- One of two toothed jaws of an underwater grabber. It swings 45 degrees; 1,500 a year.
- Datum, shut: the pivot axis, x outward, y toward the tip. The other jaw pivots at x = -34 mm.
- Pivot: two flanged bushes, 5.58 mm outside, 4 mm long, flanges 0.7 mm, in a fork 10.6 mm wide.
- Drive: a 4.46 mm cross pin moves along x = -17 mm, from y = 0 (shut) to y = 17 mm (open), in a clevis with a 9.3 mm gap.
- The other jaw has 4.7 mm forks at tip and lever, which this jaw enters. Its teeth lie on a 160 mm radius about (139.8, 37).
- The pair must grip 8 mm line and stand 100 mm clear at the tips when 39 degrees open.
- Grip 69 N at y = 52 mm. A wedged object can put 1 kN on the cross pin.
- Salt water and sand; low weight matters.

This jaw has to pass through its partner at both ends, yet stay stiff between them. It is milled from 6061-T6, 9 mm thick, and hard anodised against wear in the slot and on the teeth.

- **Tongues:** 4.3 mm thick at the lever and 3.5 mm at the tip, where 1 mm ramps guide it into the fork. The shoulders left behind the tip tongue stop the other jaw's teeth.
- **Slot:** 4.55 mm wide. The pin runs from 17 to 17/cos 45° = 24.0 mm from the pivot, and the slot allows 16.8 to 24.5.
- **Bite:** a 160 mm arc that leaves 6.4 mm between the shut jaws, with 23 gullets 0.9 mm deep at 3.8 mm pitch.
- **Window:** one long opening saves weight and leaves a 2.7 mm back rail and a 5.4 mm toothed rail.

Light rails have a price. With a toothed rail of 4.2 mm I estimate local yielding at the window's corner and first gullet from about 0.7 kN on the pin, 30% short of the 1 kN from a wedged object. The rail is therefore 5.4 mm deep: bending strength rises with the square of the depth, so yielding starts at about 0.7 × (5.4/4.2)² = 1.16 kN, for some 2 g more. This estimate is still to be tested.

CAD program (CadQuery, mm):

```python
"""Right jaw. Thinned to a tongue at tip and lever; its shoulders stop the left jaw's teeth."""

from math import radians, sqrt, tan
import cadquery as cq

LEAD_IN = 0.3
PIVOT_X = 17
JAW_L, JAW_T, JAW_EDGE = 104, 9, 0.4
LEVER_TONGUE_T = 4.3
TIP_TONGUE_T = 3.5
TIP_LEAD = 1
TONGUE_LEAD_ANGLE = 30
BACK_R, BACK_CENTRE = 145, (-137.5, 21.5)
BITE_R, BITE_CENTRE = 160, (-173.8, 37)
MATE_CENTRE = (-2 * PIVOT_X - BITE_CENTRE[0], BITE_CENTRE[1])  # the other jaw's row of teeth
GULLETS, GULLET_FIRST, GULLET_STEP, GULLET_D, TOOTH_H, TOOTH_R = 23, -7.55, 1.35, 3.2, 0.9, 0.3
TIP_R, TIP_BACK_R, HEEL_R, THROAT_R = 3, 1, 4.5, 5
LEVER_L, LEVER_W = 24.2, 9.5
SLOT_W, SLOT_START, SLOT_END = 4.55, 16.8, 24.5  # the cross pin slides on its hard-anodised flanks, in waterproof grease
BACK_RAIL, BITE_RAIL, NOSE_RAIL = 2.7, 5.4, 3.2  # the toothed rail is sized for 1 kN on the cross pin
WINDOW_REAR, WINDOW_SPLIT = 6.1, 40
WINDOW_KNEE_X, WINDOW_SLANT = -2.5, 41
WINDOW_APEX_R, WINDOW_CORNER_R, WINDOW_REAR_R = 1.3, 3, 4
RECESS_R, RECESS_X, NOSE_R = 11, -15.8, 3
SHUT_GAP = 0.02
PIVOT_BUSH_D = 5.5
TIP_X = BITE_CENTRE[0] + sqrt((BITE_R + TIP_R) ** 2 - (JAW_L - TIP_R - BITE_CENTRE[1]) ** 2) - TIP_R  # where the tips first meet


def on_arc(centre, radius, y):
    """The point at height y on the right side of a circle."""
    return centre[0] + sqrt(radius**2 - (y - centre[1]) ** 2), y


def plate(x=0, y=0):
    """A workplane on the underside of the jaw."""
    return cq.Workplane("XY", origin=(x, y, -JAW_T / 2))


def disc(centre, radius):
    """A disc as thick as the jaw, its seam on the side away from the jaw."""
    plane = cq.Plane((*centre, -JAW_T / 2), (centre[0], 0, 0), (0, 0, 1))
    return cq.Workplane(plane).circle(radius).extrude(JAW_T)


def jaw_outline():
    """The blade between its back and its row of teeth, and the lever."""
    heel = on_arc(BACK_CENTRE, BACK_R, -LEVER_W / 2)
    tip_back = on_arc(BACK_CENTRE, BACK_R, JAW_L)
    tip = on_arc(BITE_CENTRE, BITE_R, JAW_L)
    throat = on_arc(BITE_CENTRE, BITE_R, LEVER_W / 2)
    jaw = (
        plate()
        .moveTo(-LEVER_L, -LEVER_W / 2)
        .lineTo(*heel)
        .threePointArc(on_arc(BACK_CENTRE, BACK_R, BACK_CENTRE[1]), tip_back)
        .lineTo(*tip)
        .threePointArc(on_arc(BITE_CENTRE, BITE_R, BITE_CENTRE[1]), throat)
        .lineTo(-LEVER_L, LEVER_W / 2)
        .threePointArc((-LEVER_L - LEVER_W / 2, 0), (-LEVER_L, -LEVER_W / 2))
        .close()
        .extrude(JAW_T)
    )
    for corner, radius in ((tip, TIP_R), (tip_back, TIP_BACK_R), (heel, HEEL_R), (throat, THROAT_R)):
        jaw = jaw.edges(cq.selectors.NearestToPointSelector((*corner, 0))).fillet(radius)

    smooth = jaw.edges("|Z").vals()
    gullets = (
        cq.Workplane(cq.Plane((*BITE_CENTRE, -JAW_T / 2), (-1, 0, 0), (0, 0, 1)))
        .polarArray(BITE_R + TOOTH_H - GULLET_D / 2, 180 + GULLET_FIRST, GULLET_STEP, GULLETS, fill=False, rotate=False)
        .circle(GULLET_D / 2)
        .extrude(JAW_T)
    )
    jaw = jaw.cut(gullets)
    return (
        jaw.edges("|Z")
        .filter(lambda e: min(e.distance(old) for old in smooth) > 1e-4)
        .fillet(TOOTH_R)
    )


def jaw_window():
    slant = JAW_L / 4
    return (
        plate()
        .polyline([
            (WINDOW_KNEE_X, WINDOW_REAR), (slant, WINDOW_REAR), (slant, JAW_L), (-slant, JAW_L),
            (-slant, WINDOW_REAR + (slant + WINDOW_KNEE_X) * tan(radians(WINDOW_SLANT))),
        ])
        .close()
        .extrude(JAW_T)
        .intersect(disc(BACK_CENTRE, BACK_R - BACK_RAIL))
        .cut(disc(BITE_CENTRE, BITE_R + BITE_RAIL))
        .intersect(disc(MATE_CENTRE, BITE_R - NOSE_RAIL))
        .edges("|Z").edges(">Y").fillet(WINDOW_APEX_R)
        .edges("|Z").filter(lambda e: WINDOW_REAR + 1 < e.Center().y < 0.75 * JAW_L).fillet(WINDOW_CORNER_R)
        .edges("|Z").edges("<Y").fillet(WINDOW_REAR_R)
    )


def pin_slot():
    return (
        plate(-(SLOT_START + SLOT_END) / 2)
        .slot2D(SLOT_END - SLOT_START + SLOT_W, SLOT_W)
        .extrude(JAW_T)
    )


def jaw_blank():
    jaw = jaw_outline().cut(jaw_window())
    rims = [edge for flat in jaw.faces("|Z").vals() for edge in flat.innerWires()[0].Edges()]
    jaw = jaw.newObject(rims).chamfer(JAW_EDGE)  # round the window
    jaw = jaw.cut(pin_slot())
    for side in (1, -1):  # along the back
        edge = (
            cq.Workplane("XZ", origin=(*BACK_CENTRE, 0))
            .polyline([
                (-(BACK_R - 2 * JAW_EDGE), side * (JAW_T / 2 + JAW_EDGE)),
                (-(BACK_R + JAW_EDGE), side * (JAW_T / 2 + JAW_EDGE)),
                (-(BACK_R + JAW_EDGE), side * (JAW_T / 2 - 2 * JAW_EDGE)),
            ])
            .close()
            .revolve(360, (0, 0, 0), (0, 1, 0))
        )
        jaw = jaw.cut(edge)
    for face in (">Z", "<Z"):
        jaw = (
            jaw.faces(face)
            .workplane(origin=(0, 0, 0))
            .cskHole(PIVOT_BUSH_D, PIVOT_BUSH_D + 2 * LEAD_IN, 90)
        )
    return jaw


def tip_relief():
    """Where the other jaw's tip passes when the claw shuts."""
    nose = (
        disc(BACK_CENTRE, BACK_R + NOSE_R / 4)
        .intersect(disc(MATE_CENTRE, BITE_R - SHUT_GAP))
        .edges("|Z").edges(">Y").fillet(NOSE_R)
    )
    return plate(0, WINDOW_SPLIT + JAW_L / 2).rect(JAW_L, JAW_L).extrude(JAW_T).cut(nose)


def lever_relief():
    return plate(RECESS_X - RECESS_R).slot2D(4 * RECESS_R, 2 * RECESS_R).extrude(JAW_T)


jaw = jaw_blank()
for relief, tongue in ((tip_relief(), TIP_TONGUE_T), (lever_relief(), LEVER_TONGUE_T)):
    jaw = jaw.cut(relief.cut(cq.Workplane("XY").box(3 * JAW_L, 3 * JAW_L, tongue)))

# The two ramps on the corner of the tip
run = TIP_LEAD / tan(radians(TONGUE_LEAD_ANGLE))
face = TIP_TONGUE_T / 2
for side in (1, -1):
    ramp = (
        cq.Workplane("XZ", origin=(0, JAW_L, 0))
        .polyline([
            (TIP_X + run, side * face),
            (TIP_X - run, side * face),
            (TIP_X - run, side * (face - 2 * TIP_LEAD)),
        ])
        .close()
        .extrude(3 * TIP_R)
    )
    jaw = jaw.cut(ramp)

result = jaw
```
